This pawl pushes a cable cutter's blade round, stroke by stroke. Datum: the blade's axis, y up; z from the back plate's face. Sizes in mm.

- The blade has saw teeth at 52.5 radius, 130 to the full circle, with 0.5 root radii and steep flanks leaning 7°.
- The pawl turns on a 5 mm pin in the squeezed handle. The pin moves from (−12.6, −65.7) to (−16.1, −61.4) in a stroke, which must end with a tooth's tip at (−29.4, −43.5).
- It pushes with up to 7 kN.
- With the handle open, the pawl must rest clear of the teeth. The handle's 9 mm pivot pin at (−7.5, −58) is near enough to lean on.
- A torsion spring of 7.5 inside diameter, 3 high, turns it toward the teeth.
- A release plate at z = 10.75 to 12.75 must be able to pull it clear, near (−27.5, −50.9).
- The slot between back plate and cover is 7.75. The cover is 2.5 thick, and has a window that leaves a 2 mm pin free to reach the release plate over the whole stroke.
- 30,000 a year.

The pawl is a short strut, 22.3 mm from pin to front tooth, and 7.5 mm thick so that it runs free in the slot. Teeth, spring hub, heel and lift pin would take many cuts from bar. Metal injection moulding gives them in one piece, in 42CrMo4 hardened to 52 HRC; only the bore is ground.

Two teeth share the push. The front one has a 0.47 mm nose that rocks in the blade's 0.5 mm root, while the rear one slides down its flank. A heel lands on the pivot pin when the handle opens and lifts both clear.

Round the bore the front face is stepped down 3.2 mm, which leaves a 7 mm hub for the spring and an edge for its leg. The full section there is still 4.3 mm, so 7 kN presses on the pin with 326 MPa at worst. A pocket of the same depth cores the body to even its walls. The 2 mm lift pin reaches up through the release plate's level.

CAD program (CadQuery, mm):

```python
"""Feed pawl. Its face is cored, and stepped round the hub for the spring.

Origin on the bore's axis, z from the pawl's back face, 0.125 above the back plate's.
x and y lie along the blade's at the end of a stroke. The frames below are placed from the blade's axis.
"""

from math import acos, atan2, cos, degrees, hypot, radians, sin
import cadquery as cq


def polar(r, angle, about=(0, 0)):
    return about[0] + r * cos(radians(angle)), about[1] + r * sin(radians(angle))


def placed(x, y, angle=0):
    """A frame at (x, y), turned about Z."""
    return cq.Location((x, y, 0), (0, 0, 1), angle)


def on(frame, *points):
    """Points (x, y, ...) of a slanted frame, seen from outside it."""
    return [(*(frame * placed(x, y)).toTuple()[0][:2], *rest) for x, y, *rest in points]


PIVOT = (-7.5, -58)
LEVER = placed(*PIVOT, 15.5)  # along the moving handle
SLIDE = placed(-37, -43, -35)  # the release plate's own frame
STROKE = 35
BLADE_T = 7.6
BLADE_GAP = 0.04
SPACER_T = 7.75
PAWL_T = 7.5
COVER_T = 2.5
PLATE_T = 2
PLATE_GAP = 0.5
FLOOR_R = 0.5
MID = BLADE_GAP + BLADE_T / 2
PAWL_Z = (SPACER_T - PAWL_T) / 2
PLATE_Z = SPACER_T + COVER_T + PLATE_GAP
PAWL_PIN_D = 5
LIFT_PIN_D = 2
PIVOT_D = 9
RUN = 0.03
PAWL_PIN = (-7, -6.1)
LIFT_PIN = (12.3, -1)
FEED_PAWL = placed(*on(LEVER, PAWL_PIN)[0], -1.6)  # with the handles open, its heel holds it just clear of the teeth
PAWL_SHUT = placed(*on(LEVER * placed(0, 0, -STROKE), PAWL_PIN)[0])  # at the end of the stroke, with both teeth home
PIN_R = (PIVOT_D - RUN) / 2
PITCH = 360 / 130
TIP_R = 52.5
FLANK_LEAN = 7
HOLD_ANGLE = 230.7
OVERTRAVEL = 0.3  # degrees past the point where a holding pawl catches the stroke's second tooth; the rest of the spare stroke lets the feed pawl drop in clear of the tips
FEED_ANGLE = HOLD_ANGLE + 2 * PITCH - OVERTRAVEL  # the flank on the feed pawl's front tooth at the end of the stroke
FEED_NOSE, FEED_THROAT, FEED_VALLEY, FEED_FRONT = (-0.8, 0.47, 0.47), (-1.2, 2.4, -1), (0.05, -0.1, -0.3), (0.3, -0.7, -1)  # undercut, as it rocks
HEEL = [(*polar(3.1, 190), -2), (*polar(PIN_R + 2, 155), 2)]  # rests on the pivot pin
FEED_WIRE = 0.7
FEED_COIL_R = 4.1
FEED_WRAP = 3 * 360 + 45
HUB_D, HUB_H, PAWL_CORE = 7, 3.2, [(-5.5, 7.3, 2.2), (-10.8, 11.5, 1.5)]
FEED_SPRING = LEVER * placed(*PAWL_PIN, 50)
PAWL_EYE_R = 4.4
LIFT_EYE_R = 2.2


def contour(arcs, z=0):
    """The tangents from arc to arc, and the arcs between them."""
    lines = []
    for (x, y, r), (u, v, s) in zip(arcs, arcs[1:] + arcs[:1]):
        normal = degrees(atan2(v - y, u - x) - acos((r - s) / hypot(u - x, v - y)))
        lines.append((polar(r, normal, (x, y)), polar(s, normal, (u, v))))
    outline = cq.Workplane("XY", origin=(0, 0, z)).moveTo(*lines[0][0])
    for (_, end), (following, _) in zip(lines, lines[1:] + lines[:1]):
        outline = outline.lineTo(*end).tangentArcPoint(following, relative=False)
    return outline.close()


def at_flank(angle, *arcs):
    return on(placed(0, 0, angle) * placed(TIP_R, 0, -FLANK_LEAN), *arcs)


def feed_pawl_outline():
    """A strut with two teeth: the front one rocks in the blade's root, and the rear one slides down its flank."""
    teeth = at_flank(FEED_ANGLE + PITCH, FEED_THROAT, FEED_NOSE, FEED_VALLEY) + at_flank(FEED_ANGLE, FEED_NOSE, FEED_FRONT)
    return [(0, 0, PAWL_EYE_R), *on(FEED_PAWL.inverse * LEVER, *HEEL), *on(PAWL_SHUT.inverse, *teeth),
            *on(FEED_PAWL.inverse * SLIDE, (*LIFT_PIN, LIFT_EYE_R))]


bore = PAWL_PIN_D

spring_step = (
    cq.Workplane(cq.Plane(FEED_PAWL.inverse * FEED_SPRING * placed(0, 0, FEED_WRAP)))
    .workplane(offset=PAWL_T - HUB_H)
    .rect(2 * FEED_COIL_R + FEED_WIRE, 3 * HUB_D)
    .circle(HUB_D / 2)
    .extrude(HUB_H)
    .faces("<Z").edges().fillet(FEED_WIRE / 2)
)

core = contour(PAWL_CORE, PAWL_T).extrude(-HUB_H).faces("<Z").edges().fillet(FLOOR_R)

lift_pin = (
    cq.Workplane("XY", origin=(*on(FEED_PAWL.inverse * SLIDE, LIFT_PIN)[0], MID))
    .circle(LIFT_PIN_D / 2)
    .extrude(PLATE_Z + PLATE_T - PAWL_Z - MID)
    .edges(">Z").fillet(0.3)
)

result = (
    contour(feed_pawl_outline())
    .extrude(PAWL_T)
    .cut(spring_step)
    .cut(core)
    .union(lift_pin)
    .faces("<Z").workplane(origin=(0, 0, 0))
    .hole(bore)
)
```
